We need the left side wall of a drone's nose, 4,000 a year. It closes the gap between two 3.5 mm plates and keeps grass and fingers out.

Datum: craft centre at ground level; x left, y aft, z up.
- Plates at z 6.5–10 and 30–33.5. Their shared edge runs (59, -73), (42.5, -73), (31.5, -62), (25, -62), (25, -89), (22.5, -93), (22.5, -114), (21.5, -119), (21.5, -136).
- 5 mm standoffs between them at (42.5, -65.5), (20, -83) and (17, -122). Screws clamp the plates to these.
- A 20 mm square arm runs out along y = -x.
- Two M2 camera screws, heads outward at x = 15, y = -130, z = 20 and 26. A key must reach them with the camera level.
- A transmitter blows warm air forward from y = -78.

It drops on before the upper plate. Outdoors, 0 to 40 °C, knocks only.

The wall follows a cranked edge and has to locate itself, so I mould it in PA6-GF30. 4,000 a year pays for the tool.

Two eyes, 8.8 mm across, drop over the standoffs at (42.5, -65.5) and (20, -83). The front standoff lies in a groove in the wall. The bores start at 5.4 mm and widen upward with draft.

Between the plates the cover is 19.7 mm high in a 20 mm gap. The screws therefore clamp the standoffs and never the plastic. Lips 0.9 to 1.4 mm thick wrap both plate edges with at least 0.3 mm of play, save at one spot: where the lower plate's edge turns out along the arm, in a 2 mm radius, about 0.2 mm is left. They stop at y = -113, and forward of that the wall lies between the plates.

The end beside the arm is cut parallel to the tube, at least 0.3 mm clear. A pointed vent, 7 x 14 mm, lets the transmitter's air out. An opening at the front edge gives the key its way to both camera screws. Vent and opening face sideways, so one slide can form them.

The model, in CadQuery:

```python
"""Left nose cover."""

import math
import cadquery as cq

PLATE = 3.5
TUBE = 20
Z_MID = 20  # the arms' centre line
Z_FLOOR, Z_CEILING = Z_MID - TUBE / 2, Z_MID + TUBE / 2
Z_UNDER, Z_TOP = Z_FLOOR - PLATE, Z_CEILING + PLATE
DRAFT = 1  # degrees, where no other is given
SHOULDER_X = 84
ROOT_X, ROOT_Y = 42.5, 73
NOTCH_X, NOTCH_Y = 31.5, 62
BAY_X = 25
NOSE_STEP = [(BAY_X, -89), (22.5, -93)]
NOSE_X, NOSE_Y = 21.5, -136
ROOT_POST = (42.5, 65.5)
NOSE_POSTS = [(20, -83), (17, -122)]
POST_D = 5
LIP_GAP, WALL_OUT, WALL_IN, LIP_DROP = 0.3, 1.5, 1, 0.5
WALL_LAND, WALL_FOOT = 0.8, WALL_OUT + 0.25  # the flat on the mitred end; the wall has draft, and stands so far out at its lower edge
COVER_H = TUBE - LIP_GAP  # the screws clamp standoffs and arms, never a cover
Z_COVER = Z_FLOOR + COVER_H
Z_LIP, Z_RIM = Z_UNDER + LIP_DROP, Z_TOP - LIP_DROP
REBATE_DRAFT, BORE_DRAFT = 3, 0.6
EYE_D = 8.8
EYE_BORE = POST_D + 0.4
EYE_WEB = 6.5
COVER_X = 16
NOSE_LIP_END, NOSE_FRONT, NOSE_CHEEK = -113, -135, 3.5
VENT, VENT_EDGE = (7, 14, 4), 0.8  # width, height, height of each point; their chamfer
NOSE_VENTS = [-104]
CAMERA_ACCESS = 9.5
CAMERA_Y = -130
GUIDE_R = 6


def slope(height, angle=DRAFT):
    return height * math.tan(math.radians(angle))


def body_outline():
    """The line that the cover follows: the plates' edge from the nose to the arm, closed well inside the plates."""
    side = NOSE_STEP[1][0]
    points = [
        (0, NOSE_Y),
        (side, NOSE_Y),
        *reversed(NOSE_STEP),
        (BAY_X, -NOTCH_Y),
        (NOTCH_X, -NOTCH_Y),
        (ROOT_X, -ROOT_Y),
        (SHOULDER_X, -ROOT_Y),
        (SHOULDER_X, 0),
        (0, 0),
    ]
    plan = cq.Face.makeFromWires(cq.Wire.makePolygon([cq.Vector(x, y, 0) for x, y in points], close=True))
    return plan.fillet2D(2, plan.Vertices()).outerWire()


def body_prism(amount, z, height, taper):
    """The plates' outline, offset at its lower edge by an amount."""
    return (
        cq.Workplane("XY")
        .add(body_outline())
        .toPending()
        .offset2D(amount)
        .extrude(height, taper=taper)
        .translate((0, 0, z))
    )


def drafted(points):
    """A prism of the cover's full height, with draft on all sides and sharp corners; its points run anticlockwise."""
    height = Z_RIM - Z_LIP
    up = cq.Vector(0, 0, 1)
    low = [cq.Vector(x, y, Z_LIP) for x, y in points]
    high = []
    for i, corner in enumerate(low):
        a = (corner - low[i - 1]).normalized()
        b = (low[(i + 1) % len(low)] - corner).normalized()
        inward = up.cross(a + b) * (slope(height) / (1 + a.dot(b)))
        high.append(corner + inward + up * height)
    sides = [[low[i - 1], low[i], high[i], high[i - 1]] for i in range(len(low))]
    faces = [cq.Face.makeFromWires(cq.Wire.makePolygon(loop, close=True)) for loop in (low, high, *sides)]
    return cq.Workplane(obj=cq.Solid.makeSolid(cq.Shell.makeShell(faces)))


def wall(region):
    """The band along the plates' edge, within a region."""
    height = Z_RIM - Z_LIP
    return (
        body_prism(WALL_FOOT, Z_LIP, height, DRAFT)
        .cut(body_prism(-WALL_IN, Z_LIP, height, -DRAFT))
        .intersect(drafted(region))
    )


def eye(post, toward, reach, d=EYE_D, web=EYE_WEB):
    """A lug round a standoff, with a web that runs into the wall."""
    height = Z_RIM - Z_LIP
    lug = cq.Solid.makeCone(d / 2, d / 2 - slope(height), height, cq.Vector(*post, Z_LIP))
    return (
        cq.Workplane("XY", origin=(*post, Z_LIP))
        .transformed(rotate=(0, 0, toward))
        .center(reach / 2, 0)
        .rect(reach, web)
        .extrude(height, taper=DRAFT)
        .union(cq.Workplane(obj=lug))
    )


def eye_bore(post):
    """Narrowest at the bottom plate."""
    bore = cq.Solid.makeCone(EYE_BORE / 2, EYE_BORE / 2 + slope(TUBE, BORE_DRAFT), TUBE, cq.Vector(*post, Z_FLOOR))
    return cq.Workplane(obj=bore)


def vent_shape(grow=0.0):
    x, z = VENT[0] / 2 + grow, VENT[1] / 2 + 1.5 * grow
    point = VENT[2] * x / (VENT[0] / 2)
    return [(0, -z), (x, point - z), (x, z - point), (0, z), (-x, z - point), (-x, point - z)]


def vent(face, at):
    """A pointed window with a chamfered mouth, for the side wall whose outer face lies at x = face."""
    sections = [
        cq.Wire.makePolygon([cq.Vector(face - depth, at + y, Z_MID + z) for y, z in vent_shape(grow)], close=True)
        for depth, grow in ((WALL_OUT + WALL_IN + 1, 0), (VENT_EDGE, 0), (-VENT_EDGE, 2 * VENT_EDGE))
    ]
    return cq.Workplane(obj=cq.Solid.makeLoft(sections, True))


ARM_SIDE = (TUBE / 2 + LIP_GAP) * math.sqrt(2)  # where the line of an arm's side, with play, crosses the craft's axes
ROOT_END = ROOT_Y + WALL_FOOT - ARM_SIDE - WALL_LAND  # where the cover ends, beside the arm


def camera_window():
    """The opening through which the key reaches both camera screws."""
    depth = NOSE_CHEEK + 2
    mouth = (
        cq.Workplane("YZ", origin=(NOSE_X + 1, 0, 0))
        .polyline([(NOSE_FRONT - 2.5, Z_MID - 8.5), (CAMERA_Y, Z_MID), (NOSE_FRONT - 2.5, Z_MID + 7.5)])
        .close()
        .extrude(-depth, taper=DRAFT)
    )
    return (
        cq.Workplane("YZ", origin=(NOSE_X + 1, 0, 0))
        .center(CAMERA_Y - 1, Z_MID + GUIDE_R / 3)
        .slot2D(GUIDE_R / 2 + CAMERA_ACCESS, CAMERA_ACCESS, 90)
        .extrude(-depth, taper=DRAFT)
        .union(mouth)
    )


def make_left_nose_cover():
    side, face = NOSE_STEP[1][0], NOSE_X + WALL_FOOT - WALL_OUT
    region = [(COVER_X, -COVER_X - ARM_SIDE), (COVER_X, NOSE_LIP_END), (ROOT_END, NOSE_LIP_END), (ROOT_END, -ROOT_END - ARM_SIDE)]
    root_post = (ROOT_POST[0], -ROOT_POST[1])
    # the cheek beside the camera, which runs on into the wall
    cheek = [
        (face - NOSE_CHEEK, NOSE_FRONT),
        (face, NOSE_FRONT),
        (face, NOSE_LIP_END - 8),
        (side + WALL_FOOT, NOSE_LIP_END),
        (side + WALL_FOOT, NOSE_LIP_END + 8),
        (side - WALL_IN, NOSE_LIP_END + 8),
        (side - WALL_IN, NOSE_LIP_END),
        (face - NOSE_CHEEK, NOSE_LIP_END - 8),
    ]
    cover = (
        wall(region)
        .union(drafted(cheek))
        .union(eye(NOSE_POSTS[0], 0, BAY_X - NOSE_POSTS[0][0] + 1))
        .union(eye(root_post, -135, 6))
    )

    # the room of the bottom and the top plate, which leaves the cover the lips that wrap their edges
    depth = Z_FLOOR - Z_LIP
    cover = cover.cut(body_prism(LIP_GAP + slope(depth, REBATE_DRAFT), Z_LIP, depth, REBATE_DRAFT))
    cover = cover.cut(body_prism(LIP_GAP, Z_COVER, Z_RIM - Z_COVER, -DRAFT))

    for step in nose_steps():
        cover = cover.cut(step)
    for post in (root_post, *NOSE_POSTS):
        cover = cover.cut(eye_bore(post))
    cover = cover.cut(camera_window())
    for y in NOSE_VENTS:
        cover = cover.cut(vent(side + WALL_OUT, y))
    return cover


def nose_steps():
    """Beside the camera the cover has no lips, and lies between the plates."""
    steps = []
    for z, edge in ((Z_FLOOR, Z_LIP), (Z_COVER, Z_RIM)):
        lean = slope(abs(edge - z), REBATE_DRAFT)
        steps.append(
            cq.Workplane("YZ")
            .polyline([(NOSE_Y - 5, z), (NOSE_LIP_END + lean, z), (NOSE_LIP_END + 2 * lean, edge), (NOSE_Y - 5 - lean, edge)])
            .close()
            .extrude(ROOT_X)
        )
    return steps


result = make_left_nose_cover()
```
